The last link of a robot arm carries the joint that turns the hand. Datum: where the wrist's pitch axis (y) crosses the hand's roll axis (x).

- Wrist output: flat face at y = 13.5, 16 mm pilot, four M3 threads on a 26 mm circle, one 3 mm dowel on the same circle. Screws go in from +y.
- The wrist's housing is a 62 mm barrel round y, from y = 11 to −55. This link swings 128 degrees each way round it. The housing's neck runs off along −x, waisted to 39 mm across z at x = −44 and a 62 mm tube from x = −71; at the end of the swing this link folds against it, and must not touch.
- Roll drive: 55 mm body, slid in along −x until its 62 mm collar bears at x = 113. Six radial M2.5 threads lie 3.9 mm inside, under a silicone band 7 mm wide and 1 mm thick. A 3 mm pin, 2.5 mm inside, stands 2.4 mm out of the body toward −y and sets the joint's zero. Body, board and wires reach 61 mm back.
- A cable plug, 21 × 13.6 × 5.3 mm, must be reached after assembly.
- A 50 mm cap with three M2 screws on a 42 mm circle is available.
- Torque: 14 N m held, 30 N m peak.
- 100 a year; painted.

The barrel stands on the roll axis behind the drive and bars the straight way to it, so the link is shaped like a spoon. Its bowl lies on the wrist's output beside the barrel, and its handle swings back to the centre line as a tube for the drive.

A scoop clears the barrel: it starts 35 mm from the pitch axis, against the barrel's 31 mm radius, and slopes away to 52 mm. The floor under the output screws is 5 mm.

Above them a 36 mm pocket opens to the outside. Through it go the screws and the cable plug, and the cap closes it. Without it the link could not be fastened at all.

It is sand-cast in A356 round one core, since the hollow bends and 100 a year will not pay for a die. Mouth, seat, pocket and cap face are machined. The tube is bored to 55 mm, 47 mm deep, with six countersunk holes, a notch for the drive's pin and a seat for a cover band.

The part in CadQuery (millimetres):

```python
"""Hand link."""

import math
import cadquery as cq

Z = cq.Vector(0, 0, 1)
PITCH = {2: 0.4}
CLEAR = {2.5: 2.9, 3: 3.4}
RIM_SINK = 2  # countersinks for ISO 14581 heads, in thread diameters
SEAM_GAP = 0.5
BAND_SEAT = 0.8
OUT_PILOT_D = 16
MOTOR_WEB = 3
COVER_T = 4
SINK_ROOM = 0.6  # from a countersink to the shoulder of the band's seat
CLOCK_ANGLE = 180
CLOCK_NOTCH = (3.1, 4.5)
FLOOR_T = 5  # under the output screws
CAST_STOCK = 2
CAP_TILT = 5
CAP_RIM = 7
CAP_ANGLES = (60, 180, 300)

# The small joint, which sits at both ends of the link
outer = 62  # of the link
bore = 55  # of the link
band = 7
collar = 2
gear_length = 22
motor_room = 16
rim_screw = 2.5
rim_screws = 6  # under each band
out_screw = 3
out_circle = 26
screws = 4
z_out = collar + SEAM_GAP
z_gear = collar - gear_length
z_web = z_gear - MOTOR_WEB
z_cover = z_web - motor_room
z_brake = z_cover - COVER_T
seat = outer - 2 * BAND_SEAT
rim_z = band - RIM_SINK * rim_screw / 2 - SINK_ROOM
rim_pitch = 360 / rim_screws
depth = 4 - z_brake

# The link
mouth = 11  # of the elbow's barrel
face = 113
near, far = 35, 52
top = 32
cap_d = 50
body_rows = ((-31, -21, 48, 31), (17, -17, 44, 28), (34, -22, 37, 24), (50, -30, 33, 25.5), (72, -31, 31, 30.5), (92, -31, 31, 31), (114.5, -31, 31, 31))
room_rows = ((5, -12, 28, 15), (34, -17, 31, 19), (50, -26, 29, 22), (72, -25.5, 25.5, 25.5), (114.5, -25.5, 25.5, 25.5))
spoon_seat = mouth + z_out  # y of the face that sits on the pitch joint's output


def sin(angle):
    return math.sin(math.radians(angle))


def cos(angle):
    return math.cos(math.radians(angle))


def tan(angle):
    return math.tan(math.radians(angle))


def polar(r, angle, z=0):
    return cq.Vector(r * cos(angle), r * sin(angle), z)


def spaced(count, start=0):
    return [start + 360 * k / count for k in range(count)]


def spin(outline, on):
    """Revolves an outline (r, z) about the normal of a plane."""
    return cq.Workplane(cq.Plane(on.origin, on.xDir, on.yDir * -1)).polyline(outline).close().revolve(360, (0, 0, 0), (0, 1, 0))


def drill(entry, r, depth, on):
    """A hole with its drill point, along the normal of a plane; entry outlines its countersink or thread."""
    return spin([(0, entry[0][1]), *entry, (r, depth), (0, depth + r / tan(59))], on)


def through(rows):
    """A function that gives the row at any first coordinate, on curves that pass through the given rows and never overshoot them."""
    stations = [r[0] for r in rows]
    rates = [[(v - u) / (b[0] - a[0]) for u, v in zip(a, b)] for a, b in zip(rows, rows[1:])]
    slopes = [rates[0], *([2 * p * q / (p + q) if p * q > 0 else 0 for p, q in zip(a, b)] for a, b in zip(rates, rates[1:])), rates[-1]]

    def row(s):
        k = sum(at <= s for at in stations[1:-1])
        h = stations[k + 1] - stations[k]
        t = (s - stations[k]) / h
        return [
            (1 + 2 * t) * (1 - t) ** 2 * a + t * (1 - t) ** 2 * h * p + t * t * (3 - 2 * t) * b + t * t * (t - 1) * h * q
            for a, b, p, q in zip(rows[k], rows[k + 1], slopes[k], slopes[k + 1])
        ]

    return row


def between(a, b, count):
    return [a + (b - a) * k / count for k in range(count + 1)]


def arch(half, high, count=12):
    """Evenly spaced points over half an ellipse."""
    fine = []
    for t in between(0, 180, 360):
        s = math.hypot(cos(t) / half, sin(t) / high)
        fine.append((cos(t) / s, sin(t) / s))
    run = [0]
    for a, b in zip(fine, fine[1:]):
        run.append(run[-1] + math.dist(a, b))
    points = [(half, 0)]
    for s in between(0, run[-1], count)[1:-1]:
        i = sum(d <= s for d in run) - 1
        t = (s - run[i]) / (run[i + 1] - run[i])
        points.append(tuple(u + (v - u) * t for u, v in zip(fine[i], fine[i + 1])))
    return [*points, (-half, 0)]


def hoop(points):
    """A closed section through the points of its upper half, which start and end on the plane z = 0, and their mirror image."""
    step = (points[1] - points[0]).Length
    halves = [(points, step), ([cq.Vector(p.x, p.y, -p.z) for p in points[::-1]], -step)]
    return cq.Wire.assembleEdges(
        [cq.Edge.makeSpline(half, tangents=[Z * pull, Z * -pull], parameters=list(range(len(half))), scale=False) for half, pull in halves]
    )


def limb(rows, nose=0):
    """A smooth solid along X through rows (x, y0, y1, half height); nose closes its first end with a dome of that depth."""
    x, y0, y1, high = rows[0]
    laid = []
    if nose:
        rows = [rows[0], (x + nose, y0, y1, high), *rows[1:]]
        mid, half = (y0 + y1) / 2, (y1 - y0) / 2
        laid = [(x + nose * (1 - cos(a)), mid - half * sin(a), mid + half * sin(a), high * sin(a)) for a in range(10, 90, 10)]
    row = through(rows)
    laid += [row(s) for s in between(x + nose, rows[-1][0], 18)]
    return cq.Solid.makeLoft([hoop([cq.Vector(x, (y0 + y1) / 2 + u, v) for u, v in arch((y1 - y0) / 2, high)]) for x, y0, y1, high in laid])


def scoop(lift=0, shift=0, draft=2):
    """The room that a spoon leaves for the barrel: a flat over the output, and a drafted slope down to the tube's far side."""
    y, low = spoon_seat + lift, -outer / 2

    def slope(at):
        return near + shift + (far - near) * (spoon_seat - at) / (spoon_seat - low)

    def outline(z):
        dx = abs(z) * tan(draft)
        points = [(-60, y, z), (slope(y) + dx, y, z), (slope(-60) + dx, -60, z), (-60, -60, z)]
        return cq.Wire.makePolygon([cq.Vector(*p) for p in points], close=True)

    return cq.Solid.makeLoft([outline(z) for z in (-50, 0, 50)], True)


roll_plane = cq.Plane((face, 0, 0), (0, 1, 0), (1, 0, 0))
# turned so that one of the output's screws lies in line with the neck
seat_plane = cq.Plane((0, spoon_seat, 0), (-cos(180 / screws), 0, -sin(180 / screws)), (0, 1, 0))
cap_plane = cq.Plane((0, top, 0), polar(1, CAP_TILT), polar(1, 90 + CAP_TILT))

part = cq.Workplane(obj=limb(body_rows, nose=-body_rows[0][0])).cut(cq.Workplane(obj=scoop()))
part = part.cut(cq.Workplane(cap_plane).circle(cap_d).extrude(40))

# The pocket under the cap, and the output's pilot through its floor
part = part.cut(cq.Workplane(seat_plane).workplane(offset=FLOOR_T).circle(cap_d / 2 - CAP_RIM).extrude(40 - FLOOR_T))
floor = cq.Workplane(seat_plane).workplane(offset=-1)
part = part.cut(floor.circle(OUT_PILOT_D / 2).extrude(FLOOR_T + 2))

# The open end, bored for a cartridge or flange, with the seat of its band
r = bore / 2
part = part.cut(
    spin(
        [
            (0, -depth), (r, -depth), (r, -0.5), (r + 0.5, 0), (seat / 2, 0),
            (seat / 2, -band), (outer / 2 + 2, -band), (outer / 2 + 2, 4), (0, 4),
        ],
        roll_plane,
    )
)

# The notch in a mouth's edge, which sets the joint's zero and lines up its ring of screws
wide, deep = CLOCK_NOTCH
part = part.cut(
    cq.Workplane(roll_plane)
    .workplane(offset=-deep)
    .transformed(rotate=(0, 0, CLOCK_ANGLE))
    .moveTo((bore + outer) / 4, 0)
    .rect((outer - bore) / 2 + 2, wide)
    .extrude(deep + 1)
)

room = cq.Workplane(obj=limb(room_rows)).cut(cq.Workplane(obj=scoop(FLOOR_T + CAST_STOCK, 4.5)))
part = part.cut(room)

# The radial screws under the band
r, sink = CLEAR[rim_screw] / 2, RIM_SINK * rim_screw / 2
for angle in spaced(rim_screws, CLOCK_ANGLE + rim_pitch / 2):
    at = roll_plane.toWorldCoords(polar(seat / 2, angle, -rim_z))
    inward = roll_plane.toWorldCoords(polar(-1, angle)) - roll_plane.origin
    part = part.cut(drill([(sink, -1), (sink, 0), (r, sink - r)], r, 5, cq.Plane(at, roll_plane.zDir, inward)))

# The output's screws
part = part.cut(
    cq.Workplane(seat_plane)
    .workplane(offset=-1)
    .polarArray(out_circle / 2, 180 / screws, 360, screws)
    .circle(CLEAR[out_screw] / 2)
    .extrude(FLOOR_T + 2)
)

# The hole for the dowel that sets the next link's zero and shares the torque with its screws
part = part.cut(cq.Workplane(seat_plane).workplane(offset=-1).moveTo(out_circle / 2, 0).circle(out_screw / 2).extrude(FLOOR_T + 2))

# The cap's M2 screws, drilled three pitches deeper than their thread
tap, thread = 2, 5
r = (tap - PITCH[tap]) / 2
for angle in CAP_ANGLES:
    at = cap_plane.toWorldCoords(polar((cap_d - CAP_RIM) / 2 - 0.5, angle))
    on = cq.Plane(at, cap_plane.xDir, cap_plane.zDir * -1)
    part = part.cut(drill([(tap / 2, -0.1), (tap / 2, thread), (r, thread)], r, thread + 3 * PITCH[tap], on))

result = part
```
